Each servo gets an identity mark on its side, applied by hand after calibration, 30,000 a year.

The side is flat but for a joint between two cases, which runs lengthwise 13.8 mm above the base. The lower case stands back by about 0.05 mm there. The free area is 8.8 mm high, from 8.6 to 17.4 mm above the base, and about 20 mm long. A second joint runs along its lower edge and must stay uncovered.

The servo, 11.0 mm wide, then drops into an 11.4 mm cut-out, so the mark may not catch or use up that gap. It should also show whether someone has opened the upper joint.

An adhesive label placed across the upper joint does both jobs: it identifies the servo, and it has to be lifted or cut before the cases part. Plain film could be peeled off whole and stuck back, so this one is a tamper-evident film, which shows the word VOID for good once it is lifted. The word forms only where the adhesive holds well, so lift a few from moulded cases before the film is ordered.

It is die cut from tamper-evident PET film, 0.05 mm thick, with about 0.03 mm of adhesive under it. That brings the servo to 11.08 mm and leaves 0.32 mm in the cut-out. Film this thin also bends over the small step at the joint.

The size is 10.3 x 7.0 mm. The height leaves 1.8 mm of the free area, enough to place it by hand without covering the lower joint. The corners have a 1 mm radius, because square ones would be the first to lift when the servo slides into its frame.

CAD program (build123d, mm):

```python
"""ID label's film, drawn flat about its centre, which goes 13.0 mm above the servo's base; x runs along the servo, y up its side, and the adhesive is on the face at z = 0."""

from build123d import *

LABEL_T = 0.05
ID_LABEL = (10.3, 7.0, 1.0)
size = ID_LABEL

with BuildPart() as label:
    with BuildSketch():
        RectangleRounded(*size)
    extrude(amount=LABEL_T)

result = label.part
```
